- Small removable cover in the side of a prosthetic forearm. It carries the main switch and the charging socket.
- The forearm is shaped from a scan of each wearer, and the cover must follow its curve. Sleeves and table edges must not trip the switch.
- Datum: the flat seat in the shell. The shell's skin lies about 8.4 mm above it at the middle and lower toward the long edges.
- Recess: 56.4 x 24.4 mm, corners 5.2 mm. The opening under it is 37 x 18 mm. M2.5 inserts lie 44 mm apart on the long centre line.
- A foam gasket, 2 mm wide, follows the recess's edge.
- Switch: 21 x 15 mm rim, 19.2 x 13 mm cut-out; it snaps behind a 2 mm sheet and stands about 5 mm high.
- Socket: M8 neck with 7.3 mm flats, 10.2 mm flange, nut 10 mm across flats.
- Rain and sweat. One per arm, 150 a year.

No two forearms have the same curve, so no two covers do either. That settles the process: PA12, sintered from each wearer's data and painted like the shell.

I make it a shallow tub, 56 x 24 mm, with 0.2 mm of play all round. The floor is 2 mm thick, as the switch's snaps ask, and its edge presses on the gasket. A 1.8 mm rim rises to the shell's skin and is cut to its curve. The floor's top lies about 8.4 mm below the skin at the middle, but the skin falls away toward the long rims: beside the rocker's ends their inner edges stand 6 to 6.8 mm above the floor, at least 1 mm above the 5 mm switch. That takes a seat 10.4 mm under the skin. On one at 8.4 mm the rims would stand only 4 to 4.8 mm above the floor, and a table edge that lies across the arm could press the switch. So I ask the shell's designer to set the seat, with its inserts and the wall behind it, 2 mm deeper into the arm; the cover is drawn for that.

The switch sits 7 mm to one side of the centre and the socket 12 mm to the other. Both then clear the 37 mm opening, with 3.4 mm between their flanges. The socket's hole is 8.2 mm with flats 7.5 mm apart, so the socket can't turn while its nut is tightened. Two 2.9 mm holes, 44 mm apart, take the M2.5 screws. They lie inside the gasket's line, where water in the tub could creep past bare heads into the arm, so a soft sealing washer, 0.5 mm thick, goes under each head. Through washer and floor, a 6 mm screw still holds 3.5 mm deep in its insert.

The part in build123d (millimetres):

```python
"""Switch panel. A shallow tub, flush with the shell.

The origin is the middle of the floor's top, 2 mm above the shell's seat; Z points out of the arm, X toward the elbow.
"""

import functools
import math
from build123d import *

GLOVE_WALL = 1.3
CUFF_PLAY = 0.5  # the glove's cuff stands clear of the shell all round, so that it turns with the hand
CUFF_X = 60
CUFF_ROWS = [(CUFF_X + 6, 33.4), (CUFF_X - 2, 33.2), (44, 32), (30, 30), (16, 28), (4, 27.4)]  # x, radius
SHELL_ROWS = [
    ((80, 32.5), (80, 0), (80, -32.5), 32.5),
    ((110, 32.5), (110, -1), (110, -34.5), 33.5),
    ((145, 32), (145, -3), (145, -37), 35),
    ((178, 32.5), (180, -4), (182, -40), 37),
    ((202, 33), (208, -5), (214, -42), 38.5),
    ((213, 33), (231, -6), (245, -43), 39),
    ((218, 33), (251, -6), (272, -42), 38.5),
    ((221, 33), (264, 0), (292, -28), 36.5),
]
RIM = [(224, 0, 33.5), (226, -12, 31), (231, -22, 22), (244, -31, 13), (265, -33, 13), (279, -28, 10), (289, -22, 1), (298, -12, -1),
       (300, 0, 4), (297, 13, 8), (288, 23, 11), (277, 30, 15), (261, 32, 12), (245, 29, 16), (231, 22, 24), (224, 12, 31)]
SCOOP = (1, 2, 3, 13, 14, 15)  # the rim's points beside the elbow crease
PANEL_AT = (130, 26, -2)  # so deep that the long rims stand above the rocker
PANEL_SIZE = (56, 24, 5)
PANEL_SHEET = 2
PANEL_RIM = 1.8
PANEL_SCREWS, SWITCH_AT, JACK_AT = 22, -7, 12
SWITCH_CUT = (19.2, 13)
JACK_NECK = 8
JACK_FLATS = 7.3
CAP_SCREWS = {1.6: (3, 1.6, 1.5, 1.8), 2: (3.8, 2, 1.5, 2.4), 2.5: (4.5, 2.5, 2, 2.9)}
PANEL = Pos(PANEL_AT) * Rot(-90, 0, 0)


class Skin:
    """A smooth closed surface, lofted through rings of points that may branch: a net of four-sided bicubic patches."""

    def __init__(self):
        self.points, self.meshes = [], []

    def ring(self, points):
        self.points += [Vector(p) for p in points]
        return list(range(len(self.points) - len(points), len(self.points)))

    def bridge(self, a, b, gap=()):
        self.meshes += [(a[k - 1], a[k], b[k], b[k - 1]) for k in range(len(a)) if k not in gap]
        return b

    def loft(self, last, sections):
        for section in sections:
            last = self.bridge(last, self.ring(section))
        return last

    def close(self, ring, point):
        (pole,) = self.ring([point])
        self.meshes += [(ring[k - 2], ring[k - 1], ring[k], pole) for k in range(0, len(ring), 2)]

    def corners(self):
        """For each point, the other three points of each mesh at it, in turn."""
        found = {}
        for mesh in self.meshes:
            for k in range(4):
                found.setdefault(mesh[k], []).append((mesh[k - 3], mesh[k - 2], mesh[k - 1]))
        return found

    def surface(self, points):
        """Where the surface passes each point of the net."""
        return {v: (points[v] * len(c) ** 2 + sum((points[a] * 4 + points[b] for a, b, _ in c), Vector())) / (len(c) * (len(c) + 5)) for v, c in self.corners().items()}

    def inset(self, wall):
        """The surface that lies a wall's thickness inside this one."""
        on, other = self.surface(self.points), Skin()
        out = {v: sum(((on[a] - on[v]).normalized().cross((on[c] - on[v]).normalized()) for a, _, c in cs), Vector()).normalized() for v, cs in self.corners().items()}
        depth = math.copysign(wall, sum(on[a].dot(on[b].cross(on[c])) for a, b, c, _ in self.meshes))
        other.points, other.meshes = list(self.points), self.meshes
        for _ in range(3):
            for v, p in self.surface(other.points).items():
                other.points[v] += on[v] - out[v] * depth - p
        return other

    def solid(self, frame=Location()):
        p = [spot(frame.inverse(), q) for q in self.points]
        on = self.surface(p)
        inner = {(v, a): (p[v] * len(cs) + (p[a] + p[c]) * 2 + p[b]) / (len(cs) + 5) for v, cs in self.corners().items() for a, b, c in cs}
        before = {(v, c): inner[v, a] for v, cs in self.corners().items() for a, _, c in cs}
        edge = lambda v, a: (inner[v, a] + before[v, a]) / 2
        return Solid(Shell([Face.make_bezier_surface([
            [on[a], edge(a, b), edge(b, a), on[b]], [edge(a, d), inner[a, b], inner[b, c], edge(b, c)],
            [edge(d, a), inner[d, a], inner[c, d], edge(c, b)], [on[d], edge(d, c), edge(c, d), on[c]]]) for a, b, c, d in self.meshes]))


def swell(count):
    """How much wider a ring of points is than the round skin that it carries."""
    return 3 / (2 + math.cos(2 * math.pi / count))


def spot(place, *xyz):
    return (place * Pos(*xyz)).position


def shell_ring(top, side, keel, half):
    ring = []
    for k in range(16):
        c, s = math.cos(k * math.pi / 8) * swell(16), math.sin(k * math.pi / 8) * swell(16)
        x, z = (m + (e - m) * abs(c) for m, e in zip(side, top if c > 0 else keel))
        ring.append(Vector(x, -half * s, z))
    return ring


@functools.cache
def forearm_rings(depth=0):
    """The shell's sections from the wrist to the rim, at a depth under its outer face."""
    rows = [((x, r), (x, 0), (x, -r), r) for x, r in ((x, r - GLOVE_WALL - CUFF_PLAY) for x, r in [(-6, CUFF_ROWS[-1][1]), *CUFF_ROWS[:0:-1]])]
    rings = [shell_ring(*row) for row in rows + SHELL_ROWS] + [[Vector(p) for p in RIM]]
    if depth:  # at the scoop the outer face curls in; the faces under it run straight out to the rim
        rings[-2] = [straight if k in SCOOP else p for k, (p, straight) in enumerate(zip(rings[-2], mixed(rings[-3], RIM, 0.5)))]
        skin = Skin()
        start = skin.ring([p - Vector(10, 0, 0) for p in rings[0]])
        skin.close(start[::-1], (-20, 0, 0))
        skin.close(skin.loft(start, rings + [past(*rings[-2:], 8), past(*rings[-2:], 16)]), (262, 0, 50))
        points = skin.inset(depth).points[17:]
        rings = [points[16 * k:16 * k + 16] for k in range(len(rings))]
    return rings


def past(before, ring, by):
    """A ring carried on the way that it came from the one before."""
    return [b + (b - a).normalized() * by for a, b in zip(before, ring)]


def mixed(a, b, share):
    return [Vector(p) + (Vector(q) - Vector(p)) * share for p, q in zip(a, b)]


def closed(rings, start=None, end=None):
    """A solid through rings: closed at two poles, or, without them, a wall that returns to its first ring."""
    skin = Skin()
    first = skin.ring(rings[0])
    last = skin.loft(first, rings[1:])
    if start is None:
        skin.bridge(last, first)
    else:
        skin.close(first[::-1], start)
        skin.close(last, end)
    return skin.solid()


@functools.cache
def forearm_body(depth):
    """The forearm as a full solid, at a depth under the shell's outer face."""
    return closed(forearm_rings(depth), (-12, 0, 0), (262, 0, 30))


length, width, corner = PANEL_SIZE
with BuildPart() as panel:
    with BuildSketch(Plane.XY.offset(-PANEL_SHEET)):
        RectangleRounded(length, width, corner)
    extrude(amount=15)
    with Locations(PANEL.inverse()):
        add(forearm_body(0), mode=Mode.INTERSECT)
    with BuildSketch():
        RectangleRounded(length - 2 * PANEL_RIM, width - 2 * PANEL_RIM, corner - PANEL_RIM)
    extrude(amount=15, mode=Mode.SUBTRACT)
    with BuildSketch():
        with Locations((JACK_AT, 0)):
            Circle(JACK_NECK / 2 + 0.1)
        Rectangle(length, JACK_FLATS + 0.2, mode=Mode.INTERSECT)
        with Locations((SWITCH_AT, 0)):
            Rectangle(SWITCH_CUT[0] + 0.2, SWITCH_CUT[1])
        with GridLocations(2 * PANEL_SCREWS, 0, 2, 1):  # a soft sealing washer goes under each head
            Circle(CAP_SCREWS[2.5][3] / 2)
    extrude(amount=-PANEL_SHEET, mode=Mode.SUBTRACT)

result = panel.part
```
